Our drone's right fin has a bay for a rudder, which you are to design. Datum is the hinge line at the bay's lower end.

The bay is 279.5 mm high, with ends parallel to the air stream. The hinge line leans 9° aft. The rudder turns ±25° on a fixed 3 mm rod, in bought bushes 4.5 mm outside and 5 long. The fin's hollow ahead of it has a radius of 5.7, and the fin's outline ends 45 behind the hinge.

A pushrod with a 2 mm clevis pin works it from the fin's inner side, 15 from the hinge and 118.5 up. The clevis is open 2.4 wide. Air needs under 0.1 N m at 100 km/h, but a stalled servo can give 1.1 N m.

Keep the mass low, as it hangs far aft. Outdoors, -25 to +45 °C. Sixty right-hand ones yearly.

A thin hollow blade with a lever on it is awkward to mould but easy to print, so it is powder-printed nylon in one piece.

The nose has a 5 mm radius, 0.7 mm clear of the fin. Straight flanks run back to a 1.4 mm edge. Walls are about 0.9 mm, with two inner ribs, one of them at the horn. The last 10 mm are solid. A 4.5 mm passage through the whole length lets the powder out.

Each end has a collar with a seat for a bush. The rod's own hole is 3.3 mm, so only the bushes touch it. The ends stay 1.2 mm off the bay in height, and the collars 0.4 mm.

The horn is 2 mm thick to fit the clevis, and its pin hole is reamed to 2 mm. A stalled servo pushes with 1.1 / 0.015 = 73 N. At the horn's narrow neck, 3.5 mm from the pin and 5.7 wide, that gives about 24 MPa, roughly half of what the nylon bears.

The model, in build123d:

```python
"""Right rudder.

x runs to the fin's inner side, y aft, z up the fin. The datum, the hinge line at the bay's lower end, lies at (0, 183.4, 21.5)."""

from math import atan, degrees, radians, sqrt, tan
from build123d import *

FLAP_GAP = 1.2
HINGE_BUSH = {3: 4.5, 5: 7}
HINGE_BUSH_L = 5
HINGE_BUSH_OUT = 0.4
ROD_D = 3
ARM = 15
CLEVIS_PIN = 2
TAIL_CHORD = 225
FIN_SWEEP = 9
RUDDER_U = 180
RUDDER_R = 5
RUDDER_S = (21.5, 301)
RUDDER_HORN_S = 140
FIN_RISE = Vector(0, tan(radians(FIN_SWEEP)), 1)  # one millimetre of height, in the fin's own plane
X, Y, Z = Vector(1, 0, 0), Vector(0, 1, 0), Vector(0, 0, 1)
CUT = Mode.SUBTRACT


def boss(d, start, end, mode=Mode.ADD):
    """A round boss between two points."""
    way = Vector(end) - Vector(start)
    add(Solid.make_cylinder(d / 2, way.length, Plane(start, z_dir=way)), mode=mode)


def bore(d, start, end):
    """A round hole between two points."""
    boss(d, start, end, CUT)


def at(point, z_dir=Z, x_dir=None):
    return Location(Plane(origin=point, x_dir=x_dir, z_dir=z_dir))


def chain(curve, *points):
    """A curve and the straight edges that carry on from its end."""
    corners = [curve @ 1, *points]
    return [curve, *(Edge.make_line(a, b) for a, b in zip(corners, corners[1:]))]


def flap_section(radius, chord, drop, edge, crown=0.0):
    """A control surface about its hinge: a round nose, and flanks that run to an edge lying drop under the hinge."""
    ends = [Vector(chord, -drop + way * edge / 2) for way in (1, -1)]
    turns = [degrees(atan(p.Y / p.X)) + way * (90 - degrees(atan(radius / sqrt(p.length ** 2 - radius ** 2)))) for p, way in zip(ends, (1, -1))]
    top, bottom = (Vector(radius, 0).rotate(Axis.Z, turn) for turn in turns)
    back = Edge.make_three_point_arc(ends[0], (ends[0] + top) / 2 + Y * crown, top) if crown else Edge.make_line(ends[0], top)
    return Face(Wire([*chain(Edge.make_three_point_arc(top, (-radius, 0), bottom), ends[1], ends[0]), back]))


def horn(hinge, radius):
    """Adds a control horn as long as the servo's arm; hinge is its place, with y aft and z into the surface."""
    side = Plane(hinge * Plane.YZ.location)
    with BuildSketch() as blank:
        Polygon((1, 1.5 - radius), (-2.4, 0.6 - ARM), (2.3, -ARM - 1), (4.2, -ARM + 3.5), (18, 3 - radius), (18, 0), (3, 0), align=None)
        with Locations((0, -ARM)):
            Circle(2.5)
            Circle(CLEVIS_PIN / 2, mode=CUT)  # reamed
    extrude(side.offset(-1) * blank.sketch, 2, dir=side.z_dir)


def flap(section, room, plane, way, length, rod, ribs, lever=None):
    """Adds a hollow printed control surface: section on the plane, drawn along the hinge; a bush in each end carries it on the rod."""
    start, run = plane.origin, way / abs(way.dot(plane.z_dir))
    extrude(plane * section, length * run.length, dir=way)
    cells = [0, *ribs, length]
    for a, b in zip(cells, cells[1:]):
        extrude(Pos(run * (a + (2 if a == 0 else 0.6))) * (plane * room), (b - a - (2.6 if a == 0 or b == length else 1.2)) * run.length, dir=way, mode=CUT)
    for end, inward in ((start, run), (start + run * length, -run)):  # thrust collars, with the bushes' seats
        add(Solid.extrude(Pos(end - start - inward * 0.8) * (plane * Face(Wire.make_circle(HINGE_BUSH[rod] / 2 + 1.3))), inward * (HINGE_BUSH_L + 2)))
        bore(HINGE_BUSH[rod] + 0.1, end - inward * 3, end + inward.normalized() * (HINGE_BUSH_L - HINGE_BUSH_OUT))
    if lever:
        horn(*lever)
    bore(rod + 0.3, start - run * 3, start + run * (length + 3))
    drain = plane.x_dir * 11
    bore(4.5, start + drain - run * 3, start + drain + run * (length + 3))  # the powder leaves here


FIN_WAY = FIN_RISE.normalized()
RUDDER_HORN = at(FIN_RISE * RUDDER_HORN_S + Y * RUDDER_U, X, -FIN_WAY)


def fin_point(s, u):
    """A point in the fin's middle plane, at the height s and u behind its leading edge."""
    return FIN_RISE * s + Y * u


def make_rudder():
    start, length = RUDDER_S[0] + FLAP_GAP, RUDDER_S[1] - RUDDER_S[0] - 2 * FLAP_GAP
    chord = TAIL_CHORD - RUDDER_U
    with BuildPart() as rudder:
        flap(flap_section(RUDDER_R, chord, 0, 1.4), flap_section(RUDDER_R - 0.9, chord - 10, 0, 1.4),
             Plane(fin_point(start, RUDDER_U), Y, Z), FIN_WAY, length, ROD_D, (RUDDER_HORN_S - start, 200), (RUDDER_HORN, RUDDER_R))
    return rudder.part


rudder = make_rudder()
part = rudder

with BuildPart() as twin:
    add(part)
    mirror(about=Plane.YZ, mode=Mode.REPLACE)

result = twin.part
```
